- Lets a motor with a 6.35 mm shaft drive a clamp hub bored for 8 mm. Buyers with 8 mm shafts leave it out, so it must come out easily.
- Datum: the hub's outer end, x = 0; into the hub is negative.
- Hub: 8 mm bore from x = 0 to -9, closed by one screw at x = -4.5 across a lengthwise slit.
- Behind it is a floating disc with an 8.6 mm bore, then the driven shaft's end at x = -15.
- The motor's face is at x = 10, and its shaft reaches at least to x = -10.
- Torque: 0.9 N m at a stall, passed by grip alone.
- 1,000 a year.

A closed ring would hold off the hub's grip, so the sleeve is slit along its whole length. The 0.6 mm slit lets its diameter shrink by up to 0.6 / π = 0.19 mm, more than enough to close on the shaft.

It is turned from free-cutting brass, with bore and outside in one chucking so that they stay concentric. The slit comes last, because a slit ring would spring in the chuck. The outside is 7.98 mm, an easy fit in the hub, and the wall is 0.8 mm.

The sleeve reaches 11 mm in, so it fills all 9 mm of the hub's bore and ends well short of the driven shaft. A collar 10 mm in diameter and 1 mm thick stops it at the hub's end and gives something to pull when it has to come out.

CAD program (CadQuery, mm):

```python
"""Sleeve. Slit, so that the motor hub closes it on the motor's shaft."""

import cadquery as cq

edge_break = 0.3
slip = 0.02  # play of a located fit
cut_w = 0.6
motor_shaft_d = 8
sleeve_bore, sleeve_len, sleeve_collar_d, sleeve_collar = 6.35, 11, 10, 1  # for the NEMA 23 shaft of 1/4 inch; left out for one of 8


def turned(profile):
    """A solid of revolution about x, through corners (x, diameter)."""
    return cq.Workplane("XY").polyline([(x, d / 2) for x, d in profile]).close().revolve(360, (0, 0, 0), (1, 0, 0))


d, e = motor_shaft_d - slip, edge_break
sleeve = turned([(-sleeve_len, sleeve_bore), (-sleeve_len, d - 2 * e), (e - sleeve_len, d), (0, d), (0, sleeve_collar_d), (sleeve_collar, sleeve_collar_d),
                 (sleeve_collar, sleeve_bore + 2 * e), (sleeve_collar - e, sleeve_bore)])
slit = cq.Workplane("XY").box(3 * sleeve_len, sleeve_collar_d, cut_w).translate((0, sleeve_collar_d / 2, 0))

result = sleeve.cut(slit)
```
